We need the raised edge at one side of a baby's changing surface. Measure from the surface and its rear edge; the surface is 632 mm deep. Five 5 x 50 mm screws come up through the 16 mm changing board at 67, 117, 167, 217 and 267 mm from the rear. A 16 mm thick back guard, 120 mm high at its ends, butts against this guard's inner face, flush with the rear edge, and takes a 5 x 50 mm screw at 60 mm height. Outside, a fixed panel lies against the guard up to at least 90 mm; one 4 x 25 mm screw comes through its 16 mm at 25 mm from the rear and 19 mm up. Cover at least the rear 300 mm. A 1 mm trim goes on the front and top edges. Load: 200 N outward at the top. Arms brush over it, and it is wiped daily. 3,000 a year.

A plain board does this: 16 mm MDF with a wipeable facing, routed to shape. It is 340 mm long and 119 mm high, so its trim brings it level with the back guard's ends. The front top corner is rounded to 105 mm radius, which leaves no point where a parent's arms reach in and lets the trim bend round easily.

The panel outside backs the guard up to 90 mm, so the 200 N push has a lever of only 30 mm. That is 6 Nm, or 1.4 MPa even on a 100 mm length. Five 3.5 mm pilots, 35 mm deep, are centred in the lower edge to keep the screws from splitting it. A countersunk hole at the rear takes the back guard's screw, with its head flush under the panel. The panel's own screw gets a 2.8 mm pilot, 10 mm deep.

CAD program (FreeCAD, mm):

```python
"""Right guard.

z = 0 is the changing surface and y = 307 its rear edge; +y points to the rear and +x to the panel outside.
"""

import math

import FreeCAD as App
import Part
from FreeCAD import Vector

T = 16
BAND = 1  # ABS trim, not drawn here
CONNECTOR = (5, 50)
SHORT_SCREW = (4, 25)
PILOTS = {5: 3.5, 4: 2.8, 3.5: 2.5}
DECK_Z = 200  # from the floor to the underside of the deck that carries the chest below the changing board
DECK_TOP = DECK_Z + T
GUARD_FIX_Y, GUARD_FIX_Z = 282, 895
CHEST_H = 644
CHEST_Z = DECK_TOP
TABLE_REAR = 307
TABLE_Z = CHEST_Z + CHEST_H
GUARD_H = 120
GUARD_L = 340
GUARD_R = 105
GUARD_Y = TABLE_REAR - T / 2
GUARD_SCREWS_Y = (40, 90, 140, 190, 240)


def pilot(screw, through=T):
    """Diameter and depth of a screw's pilot hole."""
    return PILOTS[screw[0]], screw[1] - through + 1


# board with a rounded top front corner
front = TABLE_REAR - GUARD_L
top = GUARD_H - BAND
arc_y, arc_z = front + GUARD_R, top - GUARD_R
arc_mid = GUARD_R * math.sqrt(0.5)
corner = Part.Arc(
    Vector(-T / 2, front, arc_z),
    Vector(-T / 2, arc_y - arc_mid, arc_z + arc_mid),
    Vector(-T / 2, arc_y, top),
)
sides = Part.makePolygon([
    Vector(-T / 2, arc_y, top),
    Vector(-T / 2, TABLE_REAR, top),
    Vector(-T / 2, TABLE_REAR, 0),
    Vector(-T / 2, front, 0),
    Vector(-T / 2, front, arc_z),
])
outline = Part.Wire([corner.toShape()] + sides.Edges)
guard = Part.Face(outline).extrude(Vector(T, 0, 0))

# countersunk connector hole at the rear
pos = Vector(T / 2, GUARD_Y, GUARD_H / 2)
inward = Vector(-1, 0, 0)
guard = guard.cut(Part.makeCylinder((CONNECTOR[0] + 0.5) / 2, T, pos, inward))
guard = guard.cut(Part.makeCone(CONNECTOR[0], 0, CONNECTOR[0], pos, inward))

# connector pilots, up from the bottom edge
d, depth = pilot(CONNECTOR)
for y in GUARD_SCREWS_Y:
    guard = guard.cut(Part.makeCylinder(d / 2, depth, Vector(0, y, 0)))

# short screw pilot in the right face
d, depth = pilot(SHORT_SCREW)
pos = Vector(T / 2, GUARD_FIX_Y, GUARD_FIX_Z - TABLE_Z - T)
guard = guard.cut(Part.makeCylinder(d / 2, depth, pos, inward))

result = guard
Part.show(result)
```
